Home and limit sensors beside a positioning table have to see where its carriage is. They stand on the fixed frame and look upward; the carriage needs a small target for them.

Datum: midway between two M3 threads, 14 mm apart along the travel and 6 mm deep, on the carriage's upright side face.

- The sensors look at a spot 9 mm out from that face. The target's underside must be 5 to 7 mm below the threads.
- At 0.6 m/s a sensor must see it for at least 30 ms.
- A payload plate may overhang 4.75 mm above the threads.
- A motor stands 19.5 mm out from the face at its nearest.
- It carries no load but its own weight. It must stay bright and free of rust in indoor air.
- 500 are needed each year.

An angle does the job: one leg on the carriage, the other reaching out over the sensors. I cut it by laser from 1.2 mm stainless 304 and bend it once. It needs no coating, and there is no press tool to pay for. The screw holes are drilled in a jig after bending, so the bend's tolerance does not shift the target's height.

The outer leg reaches 12.5 mm, past the sensing spot at 9 mm and 7 mm short of the motor. Its underside is 5.7 mm below the screws. At 22 mm long it is in view for 22 / 0.6 = 37 ms.

The upright leg ends 3.5 mm above the screws, clear of an overhanging payload plate. The inside bend radius is 1.2 mm, which leaves the M3 button heads a flat seat. The upper corners are rounded to 1.5 mm, and the piece is tumbled to take off the burrs.

The part in CadQuery (millimetres):

```python
"""Sensor flag. Trips the optional home and limit sensors; the origin is on the carriage's side face, midway between the screws."""

import cadquery as cq

CLEARANCE = {3: 3.4, 4: 4.5}
SIDE_PITCH = 14
FLAG_L, FLAG_T, FLAG_BEND_R, FLAG_CORNER = 22, 1.2, 1.2, 1.5
FLAG_UP, FLAG_DOWN, FLAG_REACH = 3.5, 5.7, 12.5  # from its screws, and from the carriage's side face

flag = (
    cq.Workplane("YZ")
    .polyline([
        (0, FLAG_UP), (-FLAG_T, FLAG_UP), (-FLAG_T, FLAG_T - FLAG_DOWN),
        (-FLAG_REACH, FLAG_T - FLAG_DOWN), (-FLAG_REACH, -FLAG_DOWN), (0, -FLAG_DOWN),
    ])
    .close()
    .extrude(FLAG_L / 2, both=True)
    .edges(cq.selectors.NearestToPointSelector((0, -FLAG_T, FLAG_T - FLAG_DOWN)))
    .fillet(FLAG_BEND_R)
    .edges(cq.selectors.NearestToPointSelector((0, 0, -FLAG_DOWN)))
    .fillet(FLAG_BEND_R + FLAG_T)
    .edges("|Y and >Z")
    .fillet(FLAG_CORNER)
    .copyWorkplane(cq.Workplane("XZ", origin=(0, -FLAG_T, 0)))
    .pushPoints([(way * SIDE_PITCH / 2, 0) for way in (-1, 1)])
    .hole(CLEARANCE[3], FLAG_T)
)

result = flag
```
